We need 1,500 a year of the fixed column that holds the pump's motor and forms its last pumping passage.

Heights are from the aluminium base's floor, angles counterclockwise from above.

- Base: centring bore 62 mm, 11 mm deep. On an 80 mm circle, M4 threads 9.5 mm deep at 40°, 160° and 280°, and a 14 mm wide outlet slot, its round ends centred at 207° and 233°.
- Motor: 53.94 mm across, from -3 to 37 mm, bonded in from below. It reacts with 0.08 N·m (400 W / 5,150 rad/s) and gives off heat.
- Rotating sleeve: bore 106 mm, from 4 mm up, clockwise from above. Gas comes round its lower end from grooves 2.5 mm deep, must rise inside it, then fall to the slot at up to 10 mbar. A shock moves the sleeve 0.2 mm sideways at most.
- Rotor hub: a skirt of 102 mm bore reaches down to 39 mm. The shaft's 28 mm collar starts at 40 mm.

One piece has to hold the motor, carry its heat down and pump gas on its outside. I turn it from aluminium 6061-T6, which conducts well into the base.

**Pumping.** The outside is 105.3 mm, 0.35 mm from the sleeve, more than a shock takes up. Twelve left-hand grooves rise in the direction the sleeve turns, so the gas is dragged upward. They are 4 mm high and only 1.2 mm deep, because the gas arrives already compressed. Two 14 mm holes lead it from the top down to the slot.

**Rotor clearance.** The top 3 mm steps in to 97 mm, since the full diameter would meet the hub's skirt. The 29 mm top opening clears the collar, whose underside is level with the column's top.

**Seats.** A 61.96 mm spigot centres the column. The motor stops against a 3 mm lip. Three M4 × 25 screws sit in deep counterbores, 17 mm above the floor, and reach 8 mm into the base.

The model, in build123d:

```python
"""Motor column."""

import math
from build123d import *

CLEARANCE = {2.5: 2.9, 3: 3.4, 4: 4.5, 6: 6.6}
COUNTERBORE = {4: 8, 6: 11}
ROOM_D = 62
SLEEVE_BORE = 106
DRAG_GAP = 0.35
STARTS = 12
LEAD = 78
GROOVE_W = 4
INNER_GROOVE = 1.2
COLUMN_H, COLUMN_SPIGOT, COLUMN_LIP, COLUMN_BORE, COLUMN_SEAT, COLUMN_STEP = 40, 4, 3, 29, 17, (97, 3)
GAS_CIRCLE = 80
GAS_D = 14
GAS_SPREAD = 13
GAS_ANGLE = -140
MOTOR_D = 54


def polar(radius, angle):
    return radius * math.cos(math.radians(angle)), radius * math.sin(math.radians(angle))


def section(*points):
    """Half the section of a round piece: (r, z), (r, z, chamfer) or (r, z, -fillet)."""
    with BuildSketch() as half:
        Polygon(*[p[:2] for p in points], align=None)
        for r, z, size in (p for p in points if len(p) > 2):
            (chamfer if size > 0 else fillet)(half.vertices().sort_by_distance((r, z, 0))[0], abs(size))
    return Plane.XZ * half.face()


GAS_SPOTS = [polar(GAS_CIRCLE / 2, GAS_ANGLE + side) for side in (-GAS_SPREAD, GAS_SPREAD)]
COLUMN_SPOTS = [polar(GAS_CIRCLE / 2, GAS_ANGLE + 60 + 120 * i) for i in range(3)]


def drag_groove(r0, r1, bottom, top, left):
    with BuildPart() as groove:
        path = Helix(LEAD, top - bottom + GROOVE_W + 2, r0, (0, 0, bottom - GROOVE_W - 1), lefthand=left, mode=Mode.PRIVATE)
        z = bottom - GROOVE_W - 1
        sweep(section((r0, z), (r1, z), (r1, z + GROOVE_W), (r0, z + GROOVE_W)), path, is_frenet=True)
    return groove.part


def column_section():
    outside, spigot, crown, step = SLEEVE_BORE / 2 - DRAG_GAP, ROOM_D / 2 - 0.02, COLUMN_STEP[0] / 2, COLUMN_H - COLUMN_STEP[1]
    return section((MOTOR_D / 2, -COLUMN_SPIGOT, 0.5), (spigot, -COLUMN_SPIGOT, 0.5), (spigot, 0), (outside, 0), (outside, step), (crown, step), (crown, COLUMN_H), (COLUMN_BORE / 2, COLUMN_H),
                   (COLUMN_BORE / 2, COLUMN_H - COLUMN_LIP), (MOTOR_D / 2, COLUMN_H - COLUMN_LIP))


outside = SLEEVE_BORE / 2 - DRAG_GAP
with BuildPart() as column:
    revolve(column_section(), Axis.Z)
    with PolarLocations(0, STARTS):
        add(drag_groove(outside - INNER_GROOVE, outside + 1, 0, COLUMN_H, left=True), mode=Mode.SUBTRACT)
    with Locations((0, 0, COLUMN_H)):
        with Locations(*GAS_SPOTS):
            Hole(GAS_D / 2, COLUMN_H)
        with Locations(*COLUMN_SPOTS):
            CounterBoreHole(CLEARANCE[4] / 2, COUNTERBORE[4] / 2, COLUMN_H - COLUMN_SEAT, COLUMN_H)

result = column.part
```
